The piece is the top flange of a 172 × 2 mm steel tube that holds up a conveyor deck. Quantity: 400 a year.

It bolts up against the flat web of a folded steel channel, between side walls at y = ±101. The datum is the tube's axis at the underside of that web. The web holds captive M6 nuts at (±86, ±48) and (±60, ±80). It has a hole and a slot for 5 mm dowels at (80, 70) and (−80, −70). Screws go in from below, beside the tube, with the deck already resting on it.

Four other M5 screws hang from the web at x = ±9, y = ±94, with heads 8.5 mm across. They must come out without lifting the deck. Two 5 mm dowels of the deck also stand 2 mm down out of the web, at (9, 42) and (−9, −42). Cables run up inside the tube and leave it through ports in its sides, below this piece.

Load: 700 N down, with moments of 150 N m along the deck (x) and 40 N m across it, when a 20 kg parcel lies at one end and someone strikes the stop button there.

The hardest-pulled screw sees 150,000 × 86 / 43,984 + 40,000 × 48 / 34,816 = 348 N, which a 6 mm plate carries easily. Mild steel welds to the tube.

I make it a rounded rectangle of 196 × 184 mm, which keeps 12 mm from each M6 centre to the edge and stays inside the channel. The M6 heads, 10 mm across, clear the tube by at least 7 mm, so a key reaches them from below.

At y = ±92 the plate would cover part of the M5 heads, which start at 89.75. A notch 32 mm wide back to y = ±89 on each side frees them.

The 160 mm bore clears the two dowels that stand out of the web, which lie within 46 mm of the axis. No cable passes it. A register 173 mm across and 2 mm deep seats the tube with play, because the weld jig locates the plate by its two reamed dowel holes. The outline is cut by laser, the register is milled, and the piece is coated with the welded column.

The part in FreeCAD (millimetres):

```python
"""Column head. z = 0 is its underside, where the tube enters; its top, at z = 6, lies against the web."""

import FreeCAD as App
import Part
from FreeCAD import Vector

CLEARANCE = {3: 3.4, 4: 4.5, 5: 5.5, 6: 6.6, 8: 9}  # holes for screws
COLUMN_D = 172
DOWEL_D = 5
HEAD_DOWEL = (80, 70)
FOOT_BORE = 160
HEAD_SIZE, HEAD_T, HEAD_NOTCH = (196, 184), 6, (32, 89)  # notches leave the web's four M5 screws in reach beside the tube
REGISTER_D, REGISTER_DEPTH = COLUMN_D + 1, 2  # the tube's seat; the welding jig takes the plate by its dowel holes
HEAD_SCREWS = [(i * x, j * y) for x, y in ((86, 48), (60, 80)) for i in (-1, 1) for j in (-1, 1)]


def rounded_at(x, y, width, height, radius):
    box = Part.makeBox(width, height, HEAD_T, Vector(x - width / 2, y - height / 2, 0))
    return box.makeFillet(radius, [e for e in box.Edges if e.BoundBox.ZLength > HEAD_T / 2])


def either(size):
    return -size, size


def opposite(point):
    """A point and its twin across the column."""
    return [point, (-point[0], -point[1])]


head = rounded_at(0, 0, *HEAD_SIZE, 24)
for y in either(HEAD_NOTCH[1] + 5):
    head = head.cut(rounded_at(0, y, HEAD_NOTCH[0], 10, 2))
for points, d in (([(0, 0)], FOOT_BORE), (HEAD_SCREWS, CLEARANCE[6]), (opposite(HEAD_DOWEL), DOWEL_D)):
    for x, y in points:
        head = head.cut(Part.makeCylinder(d / 2, HEAD_T, Vector(x, y, 0)))
head = head.cut(Part.makeCylinder(REGISTER_D / 2, REGISTER_DEPTH))

result = head
Part.show(result)
```
